- Fixed inside a spectacle side, it rides on the hinge's cam to hold the side open or shut, and is the lever when the side is pushed past open.
- Datum: pivot axis, side open; x rearwards, z towards the head.
- Cam: 2.3 mm wide, end flat at x 1.5; its corners push this part back 0.52 mm.
- Steel heel on the front: face at x -1.5, reaching to z -4.4.
- Box: cavity 3.7 mm wide, z -4.2 to -1.45, closed at x 18.9, roofed from x 2.7.
- Slider: arms 2.33 mm apart; crossbar x 15 to 15.8, underside at z -3.74, needs 0.2 mm behind it.
- Spring, 2.25 mm across, and stop pin: bear on this part at x 4.
- M1.4 screw at x 17.2, 2.5 mm long, through the 0.4 mm roof.
- Loads: spring 10 to 14 N, heel 43 N.
- Greased; sweat; 10,000 a year.

One piece has to reach from the cam to the screw, past the spring and the slider's crossbar. So a front block and an end block are joined by a strip 0.4 mm thick, which runs under both. Above the strip 2.32 mm remains for the spring.

The front part is 2.27 mm wide, 0.03 mm clear of each arm. Its flat nose meets the cam at x 1.5. Below the nose a tongue 1.57 mm thick reaches forward to x -1.5, so it touches the heel just as the side is open. Its outer edge, at z -4.17, is the lever's edge.

The end block is 3.64 mm wide and 2.7 mm long. It nearly fills the cavity, so it cannot turn, and the screw draws it up against the roof. The thread engages over 2.1 mm, seven pitches.

Nose and tongue rub on hard steel, so this is stainless 420, hardened. It is metal injection moulded from the side, since nearly all its shape lies in one outline, then drilled and tapped.

The model, in OpenSCAD:

```openscad
// Follower. It lies between the slider's arms. Its nose rides on the cam, its tongue levers on the heel, and the box screw clamps the block at its end.

$fn = 96;

MITRE = 1.5;
PLAY = 0.03;
END_ROOM = 0.2;
THREAD = 1.4;
SCREW_X = 17.2;
CAM = 1.5;
CAM_WIDE = 2.3;
INSIDE_ROUND = 0.2;
PIN_LONG = 10;
TRAVEL = 1;
CROSSBAR = 0.8;
MOUTH = 2.7;
BOX_WALL = 0.4;
CAVITY_WIDE = 3.7;
CAVITY_HIGH = 2.75;
NOSE_TOP = 1.25;
NOSE_LAND = 0.3;
TONGUE_TOP = -2.6;
SPRING_X = 4;
STRIP = 0.4;
FOLLOWER_END = 18.7;
INNER_Z = -0.5;
SKIN = 0.55;
BOX_TOP = INNER_Z - SKIN;
ROOF = BOX_TOP - BOX_WALL;
FLOOR = ROOF - CAVITY_HIGH;
INSERT_BOTTOM = FLOOR + PLAY;
INSERT_WIDE = CAVITY_WIDE - 2 * PLAY;
STRIP_TOP = INSERT_BOTTOM + STRIP;
SLIDER_GAP = CAM_WIDE + PLAY;
CROSSBAR_X = SPRING_X + PIN_LONG + TRAVEL;
BLOCK_X = CROSSBAR_X + CROSSBAR + END_ROOM;
EPS = 0.01;

module side() {
    inside_arc = [
        for (a = [0 : 360 / $fn : 90])
            [CAM - INSIDE_ROUND + INSIDE_ROUND * cos(a), TONGUE_TOP + INSIDE_ROUND - INSIDE_ROUND * sin(a)]
    ];

    rotate([90, 0, 0])
        linear_extrude(SLIDER_GAP - 2 * PLAY, center = true)
            polygon(concat(
                [
                    [-MITRE, INSERT_BOTTOM], [BLOCK_X + EPS, INSERT_BOTTOM], [BLOCK_X + EPS, STRIP_TOP],
                    [SPRING_X, STRIP_TOP], [SPRING_X, ROOF], [MOUTH, ROOF], [MOUTH, 0],
                    [CAM + NOSE_LAND, NOSE_TOP], [CAM, NOSE_TOP]
                ],
                inside_arc,
                [[-MITRE, TONGUE_TOP]]
            ));
}

module block() {
    difference() {
        translate([BLOCK_X, -INSERT_WIDE / 2, INSERT_BOTTOM])
            cube([FOLLOWER_END - BLOCK_X, INSERT_WIDE, ROOF - INSERT_BOTTOM]);
        translate([SCREW_X, 0, INSERT_BOTTOM - EPS])
            cylinder(d = THREAD, h = ROOF - INSERT_BOTTOM + 2 * EPS);
    }
}

union() {
    side();
    block();
}
```
